The propulsion pod hangs on a hollow strut under the hull. We need the pad that tops the strut and seals against the hull.

Datum: the centre of the hull's seat, a faced aluminium plate 290 × 150 mm with 20 mm corners, 17 thick. A cable hole, 38 mm wide, goes through it 53 mm ahead of centre; the cables need 30 mm. Inside the hull a 48 mm tube stands round that hole, and girders stand 75 mm to each side, so tools must work between them. The strut is welded underneath, centred, about 200 mm long and 48 wide.

A grounding puts 12.3 kN on the pod 489 mm below the seat, pushing aft. The joint is always under water, must not leak, and must come apart ashore from inside. Six a year.

The joint must carry 12.3 kN × 489 mm = 6.0 kN m and stay tight. I bolt metal to metal, so the bolts keep their preload, and let an O-ring do the sealing.

The pad matches the seat, 290 × 150 mm, in 23 mm 5052. Six M8 threads stand at 0 and ±120 mm along it and 55 mm to each side, clear of tube and girders. If the pad tips about its end, the hardest-worked bolt takes some 8.7 kN, about half the proof load of stainless M8. The threads are blind, 17 mm deep over a 6 mm floor, so water cannot come up through them.

A groove 5.4 wide and 3.1 deep runs outside all six bolts and the 30 mm cable hole. It squeezes a 4 mm ring by 22 % and is three quarters full.

The blank is sawn and milled from thicker flat. Welding the strut will warp it, so face, groove and threads are cut afterwards, in one set-up.

The model, in build123d:

```python
"""Pod pad. x runs forward and z up from the middle of its underside; the hull's seat lies on its top, z = 23."""

from build123d import *

POD_X = 935
POD_CABLE_X = 62
POD_CABLE_D = 30
POD_PAD = (290, 150)
POD_PAD_R = 20
POD_PAD_T = 23
POD_PAD_X = POD_X - 115
POD_CABLE_AT = (POD_X - POD_CABLE_X - POD_PAD_X, 0)
POD_BOLTS, POD_BOLT_DEPTH = [(x, y) for x in (-120, 0, 120) for y in (-55, 55)], 17  # M8 from above, through 9 mm holes in the hull's seat plate, into blind threads here
POD_RING = (270, 130)
POD_RING_R = 15
POD_GROOVE = (5.4, 3.1)
LOW, CUT = (Align.CENTER, Align.CENTER, Align.MIN), Mode.SUBTRACT


def rod(d, z0, z1, at=((0, 0),), mode=Mode.ADD):
    with Locations(*((x, y, z0) for x, y in at)):
        Cylinder(d / 2, z1 - z0, align=LOW, mode=mode)


def block(w, h, z0, z1, r=0, at=((0, 0),), mode=Mode.ADD, taper=0):
    face = Face.make_rect(w, h)
    face = face.fillet_2d(r, face.vertices()) if r else face
    with Locations(*((x, y, z0) for x, y in at)):
        add(Solid.extrude_taper(face, (0, 0, z1 - z0), taper) if taper else Solid.extrude(face, (0, 0, z1 - z0)), mode=mode)


def pod_plate(z0, z1, cable_d):
    with BuildPart() as plate:
        block(*POD_PAD, z0, z1, POD_PAD_R)
        rod(cable_d, z0, z1, [POD_CABLE_AT], CUT)
    return plate.part


width, depth = POD_GROOVE
with BuildPart() as pad:
    add(pod_plate(0, POD_PAD_T, POD_CABLE_D))
    with BuildSketch(Plane.XY.offset(POD_PAD_T)):
        for off, mode in ((width, Mode.ADD), (-width, CUT)):
            RectangleRounded(POD_RING[0] + off, POD_RING[1] + off, POD_RING_R + off / 2, mode=mode)
    extrude(amount=-depth, mode=CUT)
    rod(8, POD_PAD_T - POD_BOLT_DEPTH, POD_PAD_T, POD_BOLTS, CUT)

result = pad.part
```
